Where the supply hoses leave a grab's housing they need a fixed half-clamp, one on each side, 240 a year in all. It sits on the edge of a 20 mm steel flange. Take the hoses' common centre plane as y = 0 and the flange's edge as y = 22 mm; x runs along the edge.

Two hoses pass square to the flange's face. One, at x 2, is wrapped to 29 mm. The other, at x −32, runs in a rubber grommet of 24 mm outside diameter, made for a 15 mm thick wall. A loose cap closes from the far side with two M8 x 25 screws at x −59 and x 40. Its ears are 10 mm thick, and the cap needs 2 mm to pull up. The hoses tug whenever the arm moves. Mud and rain get everywhere.

The grommet fixes the thickness at 15 mm, and the flange asks for a steel that welds: S355 plate. Both hose seats lie in the outline, so one laser cut makes the whole shape, 136 mm long and 21 mm deep.

The clamping face stops 1 mm short of the hoses' centre plane. With the cap doing the same, the 2 mm gap lets the screws squeeze both hoses before metal meets metal.

The seats are 29.2 mm for the wrapped hose and 24 mm for the grommet. The larger leaves 7.4 mm of steel behind it, and about as much stands between the two.

The M8 threads run right through the 21 mm depth. The plain back edge is welded to the flange, which closes the holes there, but through a 10 mm ear the 25 mm screws enter 15 mm at most, so they cannot bottom.

CAD program (CadQuery, mm):

```python
"""Hose saddle."""

import cadquery as cq

M8 = 8

CLAMP_L = 136
CLAMP_T = 15
CLAMP_REACH = 22
CLAMP_GAP = 2
CLAMP_SCREWS = (-59, 40)
WRAP_D = 29
GRIP_HOSE_X, TURN_HOSE_X = 2, -32
GROMMET_D = 24
SADDLE_HOLES = [(x, CLAMP_T / 2) for x in CLAMP_SCREWS]


def hose_seats():
    grip = cq.Workplane("XY").center(GRIP_HOSE_X, 0).circle((WRAP_D + 0.2) / 2).extrude(CLAMP_T)
    turn = cq.Workplane("XY").center(TURN_HOSE_X, 0).circle(GROMMET_D / 2).extrude(CLAMP_T)
    return grip.union(turn)


saddle = (
    cq.Workplane("XY", origin=(0, CLAMP_GAP / 2, 0))
    .box(CLAMP_L, CLAMP_REACH - CLAMP_GAP / 2, CLAMP_T, centered=(True, False, False))
    .edges("|Z and <X and <Y").fillet(2)
    .edges("|Z and >X and <Y").fillet(8)
    .cut(hose_seats())
    .copyWorkplane(cq.Workplane("XZ", origin=(0, CLAMP_GAP / 2, 0)))
    .pushPoints(SADDLE_HOLES)
    .hole(M8)
)

result = saddle
```
